Two plates, this one and its front twin, form the moving jaw of crimping pliers. From the jaw pivot at (0, 0), x toward the handle and y up, it takes 5.94 mm pins there and at (27.5, −28.5), 4 mm die dowels at (−37.5, −11) and (−23.5, −11), and an M3 die screw at (−30.5, −11). Frame plates, rounded to 9 mm about the pivot, leave 2.6 mm each side of the mid-plane. The die is 8 mm thick and seats forward of x = −18.5; terminals enter there above y = −7. A link hub of 6.75 mm radius turns in the same plane at (40.5, −16.5). The jaw must stop 18.5° open against a fixed 3.9 mm pin at (5.5, 13). Each plate carries 4, 3 or 2 kN at x = −22.3, −32.5 or −41.5, and up to 6.5 kN at the pivot, for 10,000 strokes. Yearly need: 50,000.

The plate has to move out by 4 mm between the frame's edge and the die, and the crimping load bends it just there. I use 2.5 mm C45 hardened to 50 HRC, so that a pair fills the 5.2 mm gap with 0.1 mm of play on each side.

The step runs from x = −8.5 to −18.5 at 32°, with 5 mm inside bends, twice the thickness. The throat's R3 rounding sits wholly on the straight ramp; if it ran into a bend, two stress raisers would add up. A cycle test has to confirm the life.

Two 4 mm rivet holes behind the step tie the pair face to face. The boss at the handle pin has a 7 mm radius, which leaves 4 mm of steel and clears the link hub. The top edge at y = 8.6 meets the stop pin at 18.5°.

The plate is made in a progressive die, and its pivot and dowel holes are reamed before hardening.

The part in FreeCAD (millimetres):

```python
"""Back jaw plate."""

import FreeCAD as App
import Part
from FreeCAD import Vector
import math


def polar(r, angle):
    return Vector(r * math.cos(math.radians(angle)), r * math.sin(math.radians(angle)), 0)


def heading(v):
    return math.degrees(math.atan2(v.y, v.x))


T = 2.5
DIE_T = 8
JAW_STEP = (-8.5, 0, T, 5, 32)
JAW_THROAT = (-13, 3)  # x, radius: the edge runs straight through both bends of the step, and is rounded on the ramp between them
A = Vector(0, 0, 0)
B = Vector(27.5, -28.5, 0)
JAW_OPEN = 18.5
PIVOT_HOLE = 6
NOSE_X = -46.5
DIE_Y = -0.5
THROAT = 6.5  # from the dies' centre line to the plates
DIE_SCREW_X, DIE_ROW, DIE_PIN_PITCH = -30.5, 10.5, 7
SCREW_HOLE = 3.4
DOWEL_SLIP = 4.05
SHOULDER_D = 3.9
STOP_PIN = Vector(5.5, 13, 0)  # a shoulder pin that spaces the frame plates and stops the jaw
RIVETS = [Vector(0, -22, 0), Vector(17, -15.5, 0)]
RIVET_HOLE = 4
JAW_TOP = (
    STOP_PIN.y * math.cos(math.radians(JAW_OPEN)) - STOP_PIN.x * math.sin(math.radians(JAW_OPEN)) - SHOULDER_D / 2
)  # meets the stop pin
JAW_CROWN = 11.4  # over pivot A


def outline(corners):
    """The edges of a closed wire from corners (x, y, radius): each corner's arc, then the line to the next."""
    arcs = []
    for i, (x, y, r) in enumerate(corners):
        corner = Vector(x, y, 0)
        back = (Vector(*corners[i - 1][:2]) - corner).normalize()
        ahead = (Vector(*corners[(i + 1) % len(corners)][:2]) - corner).normalize()
        half = back.getAngle(ahead) / 2
        start = corner + back * (r / math.tan(half))
        middle = corner + (back + ahead).normalize() * (r / math.sin(half) - r)
        end = corner + ahead * (r / math.tan(half))
        arcs.append((start, middle, end))
    edges = []
    for i, (start, middle, end) in enumerate(arcs):
        edges.append(Part.Arc(start, middle, end).toShape())
        edges.append(Part.LineSegment(end, arcs[(i + 1) % len(arcs)][0]).toShape())
    return edges


def boss(before, centre, r, after):
    """Corners of an anticlockwise outline that runs from before, round centre, to after."""
    a, b = Vector(*before[:2]) - centre, Vector(*after[:2]) - centre
    start = heading(a) + math.degrees(math.acos(r / a.Length))
    end = heading(b) - math.degrees(math.acos(r / b.Length))
    quarter = (end - start) % 360 / 4
    corners = [centre + polar(r / math.cos(math.radians(quarter)), start + k * quarter) for k in (1, 3)]
    return [before, *[(p.x, p.y, r - 0.01) for p in corners], after]


def die_holes(side):
    """The screw and the two pins of the fixed (1) or the moving (-1) die."""
    y = DIE_Y + side * DIE_ROW
    return Vector(DIE_SCREW_X, y, 0), [Vector(DIE_SCREW_X + k * DIE_PIN_PITCH, y, 0) for k in (-1, 1)]


def step_sizes(step):
    """Length of the straight ramp between a step's two bends, and of the whole step in plan."""
    _, low, t, r, angle = step
    a = math.radians(angle)
    ramp = (DIE_T / 2 - low - (2 * r + t) * (1 - math.cos(a))) / math.sin(a)
    return ramp, (2 * r + t) * math.sin(a) + ramp * math.cos(a)


def on_bend(centre, r, angle, y=0):
    """A point of a bend about the y direction; r is negative for a bend that lies under its centre."""
    a = math.radians(angle)
    return Vector(centre.x - r * math.sin(a), y, centre.z + r * math.cos(a))


def sector(centre, r0, r1, a0, a1, y):
    """A piece of a bend between two radii and two angles, from y towards -y."""
    middle = (a0 + a1) / 2
    p = [on_bend(centre, r, a, y) for r, a in ((r0, a0), (r0, a1), (r1, a1), (r1, a0))]
    wire = Part.Wire([
        Part.Arc(p[0], on_bend(centre, r0, middle, y), p[1]).toShape(),
        Part.LineSegment(p[1], p[2]).toShape(),
        Part.Arc(p[2], on_bend(centre, r1, middle, y), p[3]).toShape(),
        Part.LineSegment(p[3], p[0]).toShape(),
    ])
    return Part.Face(wire).extrude(Vector(0, -50, 0))


def edge_y(edge, x):
    """Where an edge of the plan, or its extension, passes x."""
    if isinstance(edge.Curve, Part.Circle):
        c = edge.Curve.Center
        return c.y - math.sqrt(edge.Curve.Radius ** 2 - (x - c.x) ** 2)
    a, b = [v.Point for v in edge.Vertexes]
    return a.y + (b.y - a.y) * (x - a.x) / (b.x - a.x)


def waste(edge, centre, r, r0, r1, a0, a1, depth):
    """What lies beyond an edge of the plan on a bend of middle radius r; the cut is square to the plate."""
    n = 24
    angles = [a0 + (a1 - a0) * i / n for i in range(-2, n + 3)]
    ys = [edge_y(edge, on_bend(centre, r, a).x) for a in angles]
    rails = []
    for radius in (r0, r1):
        curve = Part.BSplineCurve()
        curve.interpolate(
            Points=[on_bend(centre, radius, a, y) for a, y in zip(angles, ys)],
            Parameters=angles,
        )
        rails.append(curve.toShape())
    return Part.makeRuledSurface(rails[0], rails[1]).extrude(Vector(0, depth, 0))


def stepped(corners, step):
    """A back plate that steps out to take the die."""
    x, low, t, r, angle = step
    run = step_sizes(step)[1]
    z0, z1 = -(low + t / 2), -(DIE_T + t) / 2
    r += t / 2  # of the middle surface of the plate

    edges = outline(corners)
    plan = Part.Face(Part.Wire(edges))
    bottom = edges[5]
    step_arc, step_line = edges[-4], edges[-3]

    # the flat plate on either side of the step
    layers = []
    for z, left in ((z0, x), (z1, x - run - 200)):
        flat = plan.translated(Vector(0, 0, z - t / 2)).extrude(Vector(0, 0, t))
        layers.append(flat.common(Part.makeBox(200, 200, 40, Vector(left, -100, -20))))

    inner = Vector(x, 0, z0 - r)
    outer = Vector(x - run, 0, z1 + r)

    # the ramp
    p, q = on_bend(inner, r, angle), on_bend(outer, -r, angle)
    across = Vector(0, 50, 0)
    ramp = Part.Face(Part.makePolygon([p - across, p + across, q + across, q - across, p - across]))
    ramp = ramp.common(plan.translated(Vector(0, 0, -20)).extrude(Vector(0, 0, 40))).Faces[0]
    normal = on_bend(Vector(0, 0, 0), 1, angle)

    # the angle at which the rounded corner of the plan ends on the inner bend
    turn = math.degrees(math.asin((x - step_line.Vertexes[0].X) / r))

    for k in (1, -1):
        layers.append(ramp.extrude(normal * (k * t / 2)))

        face, near, far = r + k * t / 2, r - k, r + k * (t / 2 + 1)
        bend = sector(inner, r, face, 0, turn, 10).cut(
            waste(step_arc, inner, r, near, far, 0, turn, 60)
        )
        bend = bend.fuse(
            sector(inner, r, face, turn, angle, 10).cut(
                waste(step_line, inner, r, near, far, turn, angle, 60)
            )
        )
        layers.append(bend.cut(waste(bottom, inner, r, near, far, 0, angle, -60)))

        face, near, far = -r + k * t / 2, -r - k, -r + k * (t / 2 + 1)
        bend = sector(outer, -r, face, 0, angle, DIE_Y - THROAT)
        layers.append(bend.cut(waste(bottom, outer, -r, near, far, 0, angle, -60)))

    return layers[0].multiFuse(layers[1:]).removeSplitter()


def jaw_corners():
    edge = DIE_Y - THROAT
    return [
        (NOSE_X, edge, 1.3),
        (NOSE_X, -13.6, 1.5),
        *boss((-34.3, -22, 3), B, 7, (30.5, -19, 6)),
        (30, -12, 4),
        (18, -2.6, 4),
        (14, JAW_TOP, 3),
        (7, JAW_TOP, 1.5),
        (3, JAW_CROWN, 5),
        (-6, JAW_CROWN, 6),
        (JAW_STEP[0], 1, 6),
        (JAW_THROAT[0], edge, JAW_THROAT[1]),
    ]


def jaw_holes():
    screw, pins = die_holes(-1)
    return [
        (A, PIVOT_HOLE),
        (B, PIVOT_HOLE),
        *[(p, DOWEL_SLIP) for p in pins],
        (screw, SCREW_HOLE),
        *[(p, RIVET_HOLE) for p in RIVETS],
    ]


part = stepped(jaw_corners(), JAW_STEP)
holes = jaw_holes()

for place, d in holes:
    part = part.cut(Part.makeCylinder(d / 2, 20, place, Vector(0, 0, -1)))

result = part
Part.show(result)
```
